All distances are from the motor's mounting face, forward or behind. The shaft of this 4,000 rpm servo motor ends 31.75 mm forward in a 12.7 mm diameter with a 3.18 mm keyway, runs in a seal whose lip touches a 14 mm diameter 0.5 mm forward, and behind the face carries a bearing of 15 mm bore at 9 to 20 mm (held both ways), a rotor core of 17 mm bore at 50 to 110 mm with a 4 mm ring at each end and a 5 x 5 x 25 mm key, a bearing of 12 mm bore at 143 to 153 mm, and a resolver rotor of 9.52 mm bore at 160 to 176 mm under a 1.6 mm washer and an M8 lock nut 9.2 mm high. It takes 6.9 N m and a 147 N side pull 20 mm forward; 2,000 a year.

Everything slides on from one end or the other, so the diameters fall both ways from a 20 mm collar. The collar stops the front bearing on one side and the rotor's first ring on the other.

C45 bar is turned, and the seats are ground between centres so that bearings, core and resolver share one axis. Bearing seats are 0.01 mm over their bores. The core's seat is 0.03 mm over, for a shrink fit.

The seal's track is hardened. At 4,000 rpm the lip rubs the 14 mm diameter at 2.9 m/s and needs at least 45 HRC, but plain C45 bar has about 200 HB, which is under 20 HRC, so the lip would wear a groove and leak. That diameter is therefore induction hardened to at least 45 HRC, still 0.5 mm deep after grinding, and plunge ground to Ra 0.2 to 0.8 µm. The hardening stops short of the circlip groove, which starts 3 mm behind the track. It is done before any seat is ground, so that grinding takes out what the heat has bent.

Stress is low. The side pull bends the circlip groove in front of the bearing with 147 × 28 / 287 = 14 MPa. Peak torque presses the output key's flank with 1,087 N / (21.4 × 1.6) = 32 MPa.

Both keyways lie on the same side, so they are milled in one setting. The output keyway runs in 23 mm from the end. The tail is 189 mm behind the face, 2 mm beyond the lock nut.

The model, in build123d:

```python
"""Shaft."""

import math
from build123d import *

BELL_L = 39.5
HOUSING_L = 81
LEAD_IN = 0.5
PILOT_H = 2.5
PLAY = 0.04
FRONT_BEARING, FRONT_BEARING_X = (15, 35, 11), 9  # 6202
REAR_BEARING, REAR_BEARING_X = (12, 32, 10), 143  # 6201
SEAL = (14, 26, 7)  # DIN 3760
RESOLVER, RESOLVER_X = (9.52, 37, 16), 160  # size 15
FRONT_CLAMP_X, REAR_CLAMP_X = FRONT_BEARING_X + FRONT_BEARING[2], RESOLVER_X + RESOLVER[2]
SHEETS = 120
SHEET_T = 0.5
STACK_L = SHEETS * SHEET_T
STACK_X = BELL_L + (HOUSING_L - STACK_L) / 2
SHAFT_D = 12.7
SHAFT_L = 31.75
KEYWAY_W, KEYWAY_DEPTH, KEYWAY_L = 3.18, 1.8, 23
COLLAR_D, CORE_BORE, TAIL_D, NUT_D, TAIL_END = 20, 17, 16.5, 8, 189
BEARING_FIT = 0.01
PRESS_FIT = 0.03
CLIP_GROOVE_D, CLIP_T = 14.3, 1  # DIN 471
KEY_W, KEY_L, KEY_DEPTH = 5, 25, 3  # DIN 6885 A
RING_T = 4
KEY_X = STACK_X + STACK_L / 2


def slope(degrees):
    return math.tan(math.radians(degrees))


def turned(outline):
    """The half section of a turned shape."""
    with BuildSketch(Plane.XZ) as section:
        with BuildLine():
            Polyline(*[(d / 2, z) for d, z in outline], close=True)
        make_face()
    return section.sketch


SHAFT_SEATS = (FRONT_BEARING[0] + BEARING_FIT, CORE_BORE + PRESS_FIT, REAR_BEARING[0] + BEARING_FIT, RESOLVER[0] - PLAY / 2)


def shaft_outline():
    """Front half up to the collar, and rear half from the tail to the collar."""
    front_seat, core_seat, rear_seat, resolver_seat = SHAFT_SEATS
    neck = REAR_BEARING[0] - 0.4
    seal_from, seat_from = -PILOT_H - 2, SEAL[2] - PILOT_H + LEAD_IN
    core_to, bearing_to, thread_from = STACK_X + STACK_L + RING_T + 1, REAR_BEARING_X + REAR_BEARING[2], REAR_CLAMP_X - 2
    front = [(SHAFT_D - 2 * LEAD_IN, -SHAFT_L), (SHAFT_D, LEAD_IN - SHAFT_L), (SHAFT_D, seal_from), (SEAL[0], seal_from + 1.5), (SEAL[0], seat_from),
             (front_seat, seat_from + 1), (front_seat, FRONT_CLAMP_X), (COLLAR_D, FRONT_CLAMP_X)]
    rear = [(NUT_D - 2, TAIL_END), (NUT_D, TAIL_END - 1), (NUT_D, thread_from), (resolver_seat, thread_from - 1), (resolver_seat, RESOLVER_X), (neck, RESOLVER_X),
            (neck, bearing_to + 1), (rear_seat, bearing_to), (rear_seat, REAR_BEARING_X), (TAIL_D, REAR_BEARING_X), (TAIL_D, core_to + 1), (core_seat, core_to),
            (core_seat, STACK_X - RING_T), (COLLAR_D, STACK_X - RING_T)]
    return front, rear


CLIP_GROOVE = (CLIP_GROOVE_D, FRONT_BEARING_X - CLIP_T - 0.05, FRONT_BEARING_X + 0.05)
THREAD_RELIEF = (NUT_D - 1.8, REAR_CLAMP_X - 2, REAR_CLAMP_X + LEAD_IN)
CENTRE_D = 3  # 60 degree centres
CENTRE_DEPTH = CENTRE_D / 2 / slope(30)

# The seal's track, 14 in diameter, is induction hardened to at least 45 HRC, then plunge ground to Ra 0.2 to 0.8
front, rear = shaft_outline()
with BuildPart() as shaft:
    revolve(turned([(0, CENTRE_DEPTH - SHAFT_L), (CENTRE_D, -SHAFT_L), *front, *rear[::-1], (CENTRE_D, TAIL_END), (0, TAIL_END - CENTRE_DEPTH)]), Axis.Z)
    for floor, start, end in (CLIP_GROOVE, THREAD_RELIEF):
        revolve(turned([(floor, start), (COLLAR_D, start), (COLLAR_D, end), (floor, end)]), Axis.Z, mode=Mode.SUBTRACT)
    with BuildSketch(Plane.YZ.offset(SHAFT_D / 2 - KEYWAY_DEPTH)):
        with Locations((0, -SHAFT_L)):
            SlotOverall(2 * KEYWAY_L, KEYWAY_W, rotation=90)
    with BuildSketch(Plane.YZ.offset(CORE_BORE / 2 - KEY_DEPTH)):
        with Locations((0, KEY_X)):
            SlotOverall(KEY_L, KEY_W, rotation=90)
    extrude(amount=KEY_W, mode=Mode.SUBTRACT)

result = shaft.part
```
